Paint and a rubber gasket separate a transformer's cover from its tank, and only the tank is connected to earth. I need a small part that bonds the two at one of the cover bolts.

Datum is the axis of that M10 bolt. The cover's upper face and the rim's underside are 14 mm apart and are left bare round the bolt. The cover's edge is 22 mm outward from the axis, the rim's 17. Inward, under the rim, the tank wall begins at 25 mm. The next bolts are 84 mm away on each side. A washer 30 mm in diameter lies on top, a nut with a lock washer below, and the bolt's length allows 2 mm more in the stack.

If a low-voltage terminal flashes over to the cover, the part carries 1.23 kA for 2 s. It sits in the rain all its life. We need 400 a year, one per transformer.

One bolt can press on both bare faces if the conductor reaches round the edge, so the clip is a U with an 11 mm hole through both legs. The bolt that closes the cover also makes both contacts.

It is cut from 1 mm brass, which doesn't rust at the bare contacts, and tinned. Two thicknesses use up the 2 mm allowed. At 30 mm wide it matches the washer and has 30 mm² of section: 1,230 / 30 = 41 A/mm², which heats brass by about 65 K in 2 s.

Inside, the legs are 14 mm apart, the height of the stack. The back stays 1.5 mm off the cover's edge, so the 1 mm bend radii don't ride up on its corners. The legs end 15 mm inward of the bolt, 10 short of the tank wall.

The U is nearly three times as deep as it is wide inside, so it is formed over a mandrel.

The part in OpenSCAD (millimetres):

```openscad
// Bonding clip. Reaches round the edges of cover and rim, and is pinched on both by one cover bolt.

$fn = 96;

CLEAR_10 = 11;  // ISO 273 clearance hole
COVER_W = 370;
COVER_T = 5;
COVER_Z = 690;
CEILING_Z = COVER_Z - COVER_T;
BOLT_X = 163;
STOP_BAR_T = 4;
BOND_W = 30;
BOND_T = 1;
RIM_T = 5;
RIM_Z = CEILING_Z - STOP_BAR_T - RIM_T;

reach = COVER_W / 2 - BOLT_X + 2.5 * BOND_T;
height = COVER_Z - RIM_Z + 2 * BOND_T;
eps = 0.1;

// Rectangle that stands on the x axis, with its two lower corners rounded.
module round_bottomed(width, legs, r) {
    hull() {
        for (side = [-1, 1])
            translate([side * (width / 2 - r), r])
                circle(r);
        translate([-width / 2, r])
            square([width, legs - r]);
    }
}

// Section of a folded channel: its back lies on the x axis, and the inside radius is one thickness.
module channel(width, legs, t) {
    difference() {
        round_bottomed(width, legs, 2 * t);
        translate([0, t])
            round_bottomed(width - 2 * t, legs, t);
    }
}

difference() {
    translate([reach, 0, 0])
        rotate([90, -90, 0])
            linear_extrude(BOND_W, center = true)
                channel(height, reach + BOND_W / 2, BOND_T);
    cylinder(h = height + 2 * eps, d = CLEAR_10, center = true);
}
```
